Half of a split bracket that clamps a pan servo and holds the fixed shaft of a tilt servo. One per camera head, 10,000 heads a year, indoors.

Datum: pan axis at the bracket's underside, x rearward, z up. This half lies at +y; the halves meet about y = 0.
- Pan servo: case 22.8 x 12.2 mm, centred on x = -5.3. Ears 32.3 mm long, from z = 1.85 to 4.35. It must be gripped without screws through its ears.
- Other half: sockets narrowing from 4 to 3.8 mm, reaching y = -1.9, at x = -20.1 and 9.5, z = 7.4. 2 mm tapping screws come through them, ending at y = 3.5.
- Tilt axis: x = -27.8, z = 25.8, along y.
- Tilt horn: outer face at y = 21.2, hub 7 mm across and 3.7 long. The arm is 1.5 mm thick and reaches 13.5 mm rearward, with screw holes at 6.3 and 10.3 mm.
- Tilt servo turns inboard of y = 15.9. A plate swings 8 mm from the axis.
- Torque on the horn: 0.18 N m.

Two servos meet in this piece: one is squeezed, the other's horn is held. It is ABS, moulded with a straight pull along y, so every seat opens that way.

The pan servo's ears lie in a chamber between a floor and the two screw bosses. Its play in height is 0.3 mm at the seam, and draft narrows that to 0.17 mm at the ears' flanks. The half stops 0.2 mm short of the middle, so the screws close on the servo's flanks and not on the seam. Two 3.8 mm spigots locate the other half and carry the 1.6 mm pilot holes.

Above the band a slanted wing carries the 2 mm arm outward. Its inner face at y = 16.8 leaves 0.9 mm beside the tilt servo, and its round end of 4.8 mm radius stays inside the swinging plate.

The tilt horn drops into a rimmed, chamfered pocket with 0.15 mm of play. Two small screws from inside hold it. If they slip or bend, the pocket's flanks take the torque, about 0.18 / 0.0114 = 16 N.

CAD program (build123d, mm):

```python
"""Yoke horn half."""

import math
from build123d import *

SERVO_L = 22.8
SERVO_W = 12.2
SERVO_R = 1
SERVO_NOSE = 6.1  # from the output to the nearer end
EAR_T = 2.5
SERVO_MID = SERVO_NOSE - SERVO_L / 2
TAP_PILOT = 1.6
SMALL_CLEAR = 1.4
SMALL_SINK = 2.6
DRAFT, FINE_DRAFT, SHUT_DRAFT = 1, 0.6, 3.2
SEAT_PLAY, ROOT_R = 0.15, 0.5
LEAD_IN, FINE_LEAD_IN = 0.5, 0.3  # chamfers at the mouths of seats; of pilot holes and spigots
HORN_T = 1.5
HUB_D = 7
ARM_HORN_REACH, ARM_HORN_END, ARM_HORN_HOLES = 13.5, 2.1, (6.3, 10.3)
YOKE_L, YOKE_R = 36.2, 2
YOKE_FRONT, YOKE_REAR = SERVO_MID - YOKE_L / 2, SERVO_MID + YOKE_L / 2
BAND_Y, BAND_H, BAND_FLOOR = 9.1, 10.8, 1.7
BAND_WALL, BAND_END_WALL = 1.8, 1.5
STEP_Z, WING_W, ARM_FOOT = 7.6, 4.3, 11.1
ARM_T = 2
HORN_ARM_Y = 18.8
REACH, RISE, TIP_R = 27.8, 25.8, 5.1  # the tilt axis, and the arm's round end before draft
BACK_Z, KNEE_X, KNEE_Z = 9.9, -11.6, 28.7
WINDOW_X, WINDOW_Z, WINDOW_R = (-17.2, -12.6, -1), (12.4, 20.9), 1
GUSSET_PITCH, GUSSET_T, GUSSET_Z = 14.5, 1.3, 4.8
CLAMP_PITCH, CLAMP_BOSS_R = 29.6, 2.9
CLAMP_DEPTH = 7
SPIGOT_D = 3.8
SPIGOT_H = 1.6
RIM_T, RIM_H, SMALL_SUNK = 1, 2.4, 1
SEAM, EAR_PLAY, CASE_PLAY = 0.2, 0.3, 0.4  # each half stops SEAM short of the middle, so that the screws squeeze the servo's flanks
EAR_TOP = BAND_FLOOR + EAR_T + EAR_PLAY  # of the pan servo's ears
CLAMP_Z = EAR_TOP + CLAMP_BOSS_R
HORN_Y = HORN_ARM_Y + RIM_H
CLAMP_X = [SERVO_MID + side * CLAMP_PITCH / 2 for side in (-1, 1)]
LOW = (Align.CENTER, Align.CENTER, Align.MIN)
HIGH = (Align.CENTER, Align.CENTER, Align.MAX)


def tan(angle):
    return math.tan(math.radians(angle))


def side_plane(y):
    """A plane across y with the piece's own x and z; its normal is -y."""
    return Plane.XZ.offset(-y)


def tangent_point(centre, radius, point, hand):
    """Where a line from the point touches the circle."""
    dx, dy = point[0] - centre[0], point[1] - centre[1]
    angle = math.atan2(dy, dx) + hand * math.acos(radius / math.hypot(dx, dy))
    return centre[0] + radius * math.cos(angle), centre[1] + radius * math.sin(angle)


def outline(*points):
    """A polygon that faces +z whichever way round it is given; a third number rounds that corner."""
    corners = [p[:2] for p in points]
    area = sum(a[0] * b[1] - a[1] * b[0] for a, b in zip(corners, corners[1:] + corners[:1]))
    with BuildSketch(mode=Mode.PRIVATE) as shape:
        Polygon(*(corners if area > 0 else corners[::-1]), align=None)
        for p in points:
            if len(p) == 3:
                fillet(shape.vertices().sort_by_distance((p[0], p[1], 0))[0], p[2])
    return shape.sketch


def lever(root, end, length):
    """Two round ends, `length` apart along x, joined by their tangents."""
    sine = (root - end) / length
    cosine = math.sqrt(1 - sine ** 2)
    with BuildSketch(mode=Mode.PRIVATE) as shape:
        with BuildLine():
            for side in (-1, 1):
                Line((root * sine, side * root * cosine), (length + end * sine, side * end * cosine))
            ThreePointArc((root * sine, root * cosine), (-root, 0), (root * sine, -root * cosine))
            ThreePointArc((length + end * sine, -end * cosine), (length + end, 0), (length + end * sine, end * cosine))
        make_face()
    return shape.sketch


def yoke_inner_line(arm_y):
    """(y, z) from the seam across the band's top and up the wing to the arm's inner face."""
    bend = arm_y - 2 * ARM_T
    return [(-SEAM, BAND_H + SEAM * tan(SHUT_DRAFT)), (-bend, BAND_H + bend * tan(SHUT_DRAFT), 2 * ROOT_R), (ARM_T - arm_y, WINDOW_Z[0] - 0.2)]


def yoke_room():
    """The pan servo's seat in the half at -y: a window for the case, and a chamber that takes the ears between floor and screw bosses; both flare at the seam."""
    front, rear, roof = YOKE_FRONT + BAND_END_WALL, YOKE_REAR - BAND_END_WALL, BAND_H - BAND_END_WALL
    boss_front, boss_rear = CLAMP_X[0] + CLAMP_BOSS_R, CLAMP_X[1] - CLAMP_BOSS_R
    deep, mouth = SERVO_W / 2, (SERVO_L + CASE_PLAY) / 2
    side = [(mouth + LEAD_IN, 0), (mouth + LEAD_IN, -SEAM), (mouth, -SEAM - LEAD_IN), (mouth - deep * tan(FINE_DRAFT), -deep, SERVO_R / 2)]
    with BuildPart(mode=Mode.PRIVATE) as room:
        with BuildSketch():
            add(outline(*[(SERVO_MID + x, *rest) for x, *rest in side], *[(SERVO_MID - x, *rest) for x, *rest in side[::-1]]))
        extrude(amount=2 * BAND_H)
        with BuildSketch(Plane.YZ):
            add(outline((0, 0), (-BAND_Y, BAND_Y * tan(SHUT_DRAFT)), (-BAND_Y, BAND_H + BAND_Y * tan(SHUT_DRAFT)), (0, BAND_H)))
        extrude(amount=YOKE_L, both=True, mode=Mode.INTERSECT)
        with BuildSketch(Plane.XZ):
            add(outline((front, BAND_FLOOR), (rear, BAND_FLOOR), (rear, EAR_TOP), (boss_rear, EAR_TOP, CLAMP_BOSS_R), (boss_rear, roof),
                        (boss_front, roof), (boss_front, EAR_TOP, CLAMP_BOSS_R), (front, EAR_TOP)))
        extrude(amount=BAND_Y - BAND_WALL, taper=FINE_DRAFT)
        with BuildSketch(side_plane(-SEAM)):
            with Locations((SERVO_MID, (BAND_FLOOR + EAR_TOP) / 2)):
                Rectangle(rear - front + 2 * FINE_LEAD_IN, EAR_TOP - BAND_FLOOR + 2 * FINE_LEAD_IN)
        extrude(amount=2 * FINE_LEAD_IN, taper=45)
    return room.part


def yoke_half(arm_y):
    """What both halves share, built toward -y: half of the band round the pan servo, the wing, and the windowed arm."""
    tip, knee = (-REACH, RISE), (KNEE_X, KNEE_Z)
    step_y, top = arm_y - WING_W, RISE + 2 * TIP_R
    with BuildPart(mode=Mode.PRIVATE) as half:
        with BuildSketch(Plane.XZ):
            add(outline((YOKE_FRONT, -1), (YOKE_REAR, -1), (YOKE_REAR, BACK_Z), (*knee, YOKE_R), tangent_point(tip, TIP_R, knee, 1),
                        (-REACH, RISE - TIP_R), (YOKE_FRONT, RISE - TIP_R, 1.5)))
            with Locations(tip):
                Circle(TIP_R)
        extrude(amount=arm_y, taper=DRAFT)
        # section: band, step, slanted wing, arm
        with BuildSketch(Plane.YZ):
            add(outline((-SEAM, SEAM * tan(SHUT_DRAFT)), (-BAND_Y, BAND_Y * tan(SHUT_DRAFT)), (-BAND_Y, STEP_Z, ROOT_R), (-step_y, STEP_Z + (step_y - BAND_Y) * tan(SHUT_DRAFT)),
                        (-arm_y, ARM_FOOT), (-arm_y, top), (ARM_T - arm_y, top), *yoke_inner_line(arm_y)[::-1]))
        extrude(amount=2 * YOKE_L, both=True, mode=Mode.INTERSECT)
        underside = half.faces().sort_by(Axis.Z)[0].edges().sort_by(Axis.X)
        fillet([underside[0], underside[-1]], YOKE_R)
        add(yoke_room(), mode=Mode.SUBTRACT)
        with BuildSketch(side_plane(ARM_T - arm_y)):
            add(outline((WINDOW_X[0], WINDOW_Z[0], WINDOW_R), (WINDOW_X[2], WINDOW_Z[0], WINDOW_R), (WINDOW_X[1], WINDOW_Z[1], WINDOW_R), (WINDOW_X[0], WINDOW_Z[1], WINDOW_R)))
        extrude(amount=ARM_T, mode=Mode.SUBTRACT)
        # gussets under the step
        for x in (SERVO_MID - GUSSET_PITCH / 2, SERVO_MID + GUSSET_PITCH / 2):
            for y, low, t in ((BAND_Y, GUSSET_Z, GUSSET_T), (step_y + 0.7, STEP_Z + 0.9, GUSSET_T - 0.2)):
                with BuildSketch(side_plane(-y)):
                    with Locations((x, low)):
                        Rectangle(t, STEP_Z + 1.5 - low, align=(Align.CENTER, Align.MIN))
            loft(ruled=True)
    return half.part


length, hub, end = ARM_HORN_REACH - ARM_HORN_END, HUB_D / 2 + SEAT_PLAY, ARM_HORN_END + SEAT_PLAY
inner, floor = HORN_ARM_Y - ARM_T, HORN_Y - HORN_T
with BuildPart() as half:
    add(yoke_half(HORN_ARM_Y).mirror(Plane.XZ))
    # rimmed pocket for the arm horn, whose hub passes through the arm
    with BuildSketch(side_plane(HORN_ARM_Y)):
        with Locations((-REACH, RISE)):
            add(lever(hub + RIM_T, end + RIM_T, length))
    extrude(amount=-RIM_H)
    with BuildSketch(side_plane(HORN_Y)):
        with Locations((-REACH, RISE)):
            add(lever(hub, end, length))
    extrude(amount=HORN_T, mode=Mode.SUBTRACT)
    chamfer(half.faces().sort_by(Axis.Y)[-1].inner_wires()[0].edges(), LEAD_IN)
    with Locations(side_plane(floor)):
        with Locations((-REACH, RISE)):
            Cone(hub, hub - (floor - inner) * tan(FINE_DRAFT), floor - inner, align=LOW, mode=Mode.SUBTRACT)
    with Locations(side_plane(inner)):
        with Locations(*[(x - REACH, RISE) for x in ARM_HORN_HOLES]):
            CounterBoreHole(SMALL_CLEAR / 2, SMALL_SINK / 2, SMALL_SUNK, floor - inner)
    # spigots that set the halves to each other, with the clamp screws' pilot holes
    with Locations(side_plane(SEAM)):
        with Locations(*[(x, CLAMP_Z) for x in CLAMP_X]):
            Cone(SPIGOT_D / 2, SPIGOT_D / 2 - 0.05, SPIGOT_H, align=LOW)
        with Locations(*[(x, CLAMP_Z, SPIGOT_H) for x in CLAMP_X]):
            taper = (SPIGOT_H + CLAMP_DEPTH) / 2 * tan(FINE_DRAFT)
            Cone(TAP_PILOT / 2 - taper, TAP_PILOT / 2 + taper, SPIGOT_H + CLAMP_DEPTH, align=HIGH, mode=Mode.SUBTRACT)
    chamfer(half.edges().group_by(Axis.Y)[0], FINE_LEAD_IN)

result = half.part
```
